- Covers a moving actuator behind the calf, and carries the leg when it lies on a couch.
- Datum: the ankle axis; sideways from the calf's middle line.
- Stay: back face 76.5 behind the axis. M4 threads at (−15, 66), (−15, 152), (15, 152) and (26.5, 67), sideways and up.
- Actuator: its upper pin is 106.5 back at height 171. The case reaches 136 back between heights 96 and 158. A stop beside it reaches 18 sideways. The stop's clamp on the tube sits at heights 53 to 59; the top of its rod clamp travels from height 27 down to −62.
- Heel parts swing within 126 of the axis and must not touch the couch.
- Centre of mass: up to 45 toward the motor's side (−), and up to 38 below the ankle axis.
- Cable clip: one screw in the motor-side wall at (112, 139), back and up.
- Load: 100 N from the leg, 30 N sideways.
- Fingers must be kept out; the actuator needs air.
- 40 a year.

A hood, two splayed legs and screw feet in one piece would need a large mould. At forty a year I sinter it in PA12, lying on its back.

The hood is 42 mm wide inside, which clears the stop by 3 mm, with walls of 1.2 mm. Its back lies 147 mm behind the axis, so the heel parts pass 21 mm above the couch. Two legs run down to 45 mm below the axis. They reach 95 mm to the motor's side and 70 mm to the other, so the centre of mass stays between them. They are 13 mm deep at the top and taper to 5. A beam joins them, and a rib braces each thin wall on its leg. I estimate buckling at about 320 N, to be tested.

Three feet point inward. The fourth screw sits in an ear outside the wall, clear of the stop. The vents are 6 mm wide, too narrow for a finger. Below, the hood is open for the rod, and a bare opening would let a finger reach the stop and be crushed. A cloth bellows closes it, and the trainer must not run without it. I ask the bellows' designer for one that folds to 25 mm and draws out to 130 mm, on twelve hoops of 1 mm wire that hold it off the stop. Drawn out, the hoops stand 11 mm apart, too close for a fingertip to press the cloth in. Folded, each with two layers of 0.3 mm cloth, they take 19 mm.

The bellows is laced on outside the walls, as the stop leaves only 3 mm inside. Its 2.5 mm holes are five in each side wall and six in the beam. The hood has no front wall, so I ask the stay's designer for hook tape, 40 by 20 mm, to hold the bellows' front edge. It goes across the stay's back from −21 to 19 sideways, between heights 31 and 51. The lower end is tied to the rod clamp. The rod is passed through the bellows as the hood goes on, before the rod's lower pin is put in.

CAD program (FreeCAD, mm):

```python
"""Calf rest. Hoods the actuator. On a couch the leg lies on its back and its two legs, which keep the moving heel clear."""

import math

import FreeCAD as App
import Part
from FreeCAD import Vector

SKIN = 1.5
CLEAR_M4 = 4.5
EASE = 2
WALL_REACH = 250  # construction faces reach this far
ARM_END = 46
CALF_X, CALF_Y = 14, 8  # the calf lies outward of the ankle
PAD_RADIUS = 60
SHELL, SHELL_GAP = SKIN, 2  # the shin strap passes between shell and stay
STAY_Y = CALF_Y + PAD_RADIUS + SHELL + SHELL_GAP
STAY_THICK = 5
STAY_LUG = 5
STAY_BACK = STAY_Y + STAY_THICK
REST_SCREW_X, REST_SCREW_Z, REST_EAR = 15, (66, 152), (26.5, 67)  # the range stop stands before the lower outer corner, whose screw sits in an ear outside the cheek
REST_HALF, REST_WALL, REST_FLANGE, REST_MOUTH, REST_BACK, REST_Z, REST_ACCESS = 21, 1.2, 4, 22, 147, (61, 158), 8.5
REST_RIB, REST_FOOT = (4.5, 1.6), 11  # the ribs that brace its cheeks on its legs, wide at the stay and high, and the height of its feet
REST_SKIRT = [(STAY_BACK + 8, REST_Z[0]), (STAY_BACK + 8, 39, 2), (98, 52, 10), (REST_BACK, 52)]  # it stays 25 from the heel's fork and the range stop's rod clamp
VENT, VENT_PITCH, VENTS = 6, 10, (3, 30, (110, 118))  # too narrow for a finger; number, length, middle
LACE, LACE_PITCH, CHEEK_LACES, BEAM_LACES = 2.5, 10, (5, (108, 56.5)), (6, (0, 137.5))  # holes for the bellows that keeps fingers from the range stop; number, middle
LEG_ROOT, LEG_TIP, LEG_REACH, LEG_WIDTH, LEG_DEPTH = 100, -45, (95, 70), 5, (13, 5)  # the legs reach past the trainer's centre of mass, which lies on the motor's side
BOX_BOSS = 7
PILOT = 2.3
CLIP_BOSS = 8
REST_CLIP = (112, 139)
REST_SCREWS = [(-REST_SCREW_X, REST_SCREW_Z[0]), (-REST_SCREW_X, REST_SCREW_Z[1]), (REST_SCREW_X, REST_SCREW_Z[1]), REST_EAR]


def front(y):
    """Sketch plane (x, z) at y; it extrudes toward the toes."""
    return App.Placement(Vector(0, y, 0), App.Rotation(Vector(1, 0, 0), 90))


def side(x):
    """Sketch plane (y, z) at x; it extrudes toward +x."""
    return App.Placement(Vector(x, 0, 0), App.Rotation(Vector(1, 1, 1), 120))


def level(z):
    return App.Placement(Vector(0, 0, z), App.Rotation())


def outline(*corners):
    """A face through corners (u, v) or (u, v, radius)."""
    points = [Vector(corner[0], corner[1], 0) for corner in corners]
    turns = []
    for i, (u, v, *radius) in enumerate(corners):
        point = points[i]
        if radius:
            back = (points[i - 1] - point).normalize()
            ahead = (points[(i + 1) % len(points)] - point).normalize()
            angle = back.getAngle(ahead) / 2
            reach = radius[0] / math.tan(angle)
            middle = point + (back + ahead).normalize() * (radius[0] / math.sin(angle) - radius[0])
            turns.append((point + back * reach, middle, point + ahead * reach))
        else:
            turns.append((point,))
    edges = []
    for i, turn in enumerate(turns):
        edges.append(Part.LineSegment(turns[i - 1][-1], turn[0]).toShape())
        if len(turn) == 3:
            edges.append(Part.Arc(*turn).toShape())
    return Part.Face(Part.Wire(edges))


def slot(start, end, width):
    """A face with round ends about the line from start to end."""
    a, b = Vector(*start, 0), Vector(*end, 0)
    along = (b - a).normalize() * (width / 2)
    across = Vector(-along.y, along.x, 0)
    return Part.Face(Part.Wire([
        Part.LineSegment(a + across, b + across).toShape(),
        Part.Arc(b + across, b + along, b - across).toShape(),
        Part.LineSegment(b - across, a - across).toShape(),
        Part.Arc(a - across, a - along, a + across).toShape(),
    ]))


def prism(plane, face, amount):
    """The face, drawn on the plane and extruded along its normal."""
    return face.extrude(Vector(0, 0, amount)).transformed(plane.toMatrix())


def row(middle, pitch, count):
    return [middle + (i - (count - 1) / 2) * pitch for i in range(count)]


half, (low, high), skirt, (deep, shallow), (wide, tall) = REST_HALF, REST_Z, REST_SKIRT[-1][1], LEG_DEPTH, REST_RIB
root, share, inside = half + REST_WALL - LEG_WIDTH / 2, (LEG_ROOT - skirt) / (LEG_ROOT - LEG_TIP), REST_BACK - REST_WALL
knee, ear = root + (LEG_REACH[0] - root) * (LEG_ROOT - low) / (LEG_ROOT - LEG_TIP), ARM_END - CALF_X  # the ribs' edges run into the inner and the outer leg
cheek = half + REST_WALL

hood = prism(side(-cheek), outline((STAY_BACK, high, EASE), (STAY_BACK, low), *REST_SKIRT, (REST_BACK, high, 1)), 2 * cheek)
ribs = prism(level(low), outline((-half - wide, STAY_BACK, EASE), (ear, STAY_BACK), (ear, REST_BACK), (-knee, REST_BACK), (-knee, REST_BACK - deep)), tall)
lug = prism(front(STAY_BACK + REST_FLANGE), outline((half, low), (ear, low), (ear, low + REST_FOOT, STAY_LUG), (half, low + REST_FOOT)), REST_FLANGE)
rest = hood.fuse([ribs, lug]).removeSplitter()

cavity = prism(level(0), outline((-half, STAY_BACK + REST_FLANGE), (half, STAY_BACK + REST_FLANGE), (half, inside, EASE), (-half, inside, EASE)), high)
mouth = Part.makeBox(REST_MOUTH, 2 * REST_FLANGE, high, Vector(-REST_MOUTH / 2, STAY_BACK - REST_FLANGE, 0))
rest = rest.cut(cavity.fuse(mouth).removeSplitter())

# three feet point inward; the fourth corner passes the stop rod, and has its ear
rib = half + REST_WALL - wide
rest = rest.cut(prism(
    front(STAY_BACK + REST_FLANGE),
    outline((-rib, low + REST_FOOT, EASE), (0, low + REST_FOOT), (0, low), (rib, low), (rib, high - REST_FOOT, EASE), (-rib, high - REST_FOOT, EASE)),
    REST_FLANGE,
))

legs = [
    prism(front(REST_BACK), slot((way * root, LEG_ROOT), (way * reach, LEG_TIP), LEG_WIDTH), deep)
    for way, reach in zip((-1, 1), LEG_REACH)
]
left, right = [root + (reach - root) * share for reach in LEG_REACH]
beam = Part.makeBox(left + right, deep, REST_FLANGE, Vector(-left, REST_BACK - deep, skirt))  # the beam between them
(x, z), swell = REST_EAR, REST_ACCESS / 2 + LEG_WIDTH  # the outer leg swells round the driver's way to the ear
bulge = prism(front(REST_BACK), outline((ear, low), (x + swell, low), (x + swell, z + swell, REST_ACCESS), (x, z + swell)), deep)
rest = rest.fuse(legs + [beam, bulge]).removeSplitter()

# they taper to their tips
rest = rest.cut(prism(
    side(-WALL_REACH),
    outline((REST_BACK - deep, skirt), (REST_BACK - deep, LEG_TIP - LEG_WIDTH), (REST_BACK - shallow, LEG_TIP - LEG_WIDTH)),
    2 * WALL_REACH,
))

clip = Vector(-cheek, *REST_CLIP)
rest = rest.fuse(Part.makeCylinder(BOX_BOSS / 2, CLIP_BOSS, clip, Vector(1, 0, 0))).removeSplitter()
holes = [Part.makeCylinder(PILOT / 2, CLIP_BOSS, clip, Vector(1, 0, 0))]

count, length, middle = VENTS
reach = (length - VENT) / 2
for z in row(middle[1], VENT_PITCH, count):
    holes.append(prism(side(-cheek), slot((middle[0] - reach, z), (middle[0] + reach, z), VENT), 2 * cheek))

count, middle = CHEEK_LACES
for y in row(middle[0], LACE_PITCH, count):
    holes.append(Part.makeCylinder(LACE / 2, 2 * cheek, Vector(-cheek, y, middle[1]), Vector(1, 0, 0)))

count, middle = BEAM_LACES
for x in row(middle[0], LACE_PITCH, count):  # up through the beam
    holes.append(Part.makeCylinder(LACE / 2, REST_FLANGE, Vector(x, middle[1], skirt)))
rest = rest.cut(holes)

for x, z in REST_SCREWS:
    start = Vector(x, REST_BACK, z)
    rest = rest.cut(Part.makeCylinder(REST_ACCESS / 2, deep, start, Vector(0, -1, 0)))
    rest = rest.cut(Part.makeCylinder(CLEAR_M4 / 2, REST_BACK, start, Vector(0, -1, 0)))

result = rest.removeSplitter()
Part.show(result)
```
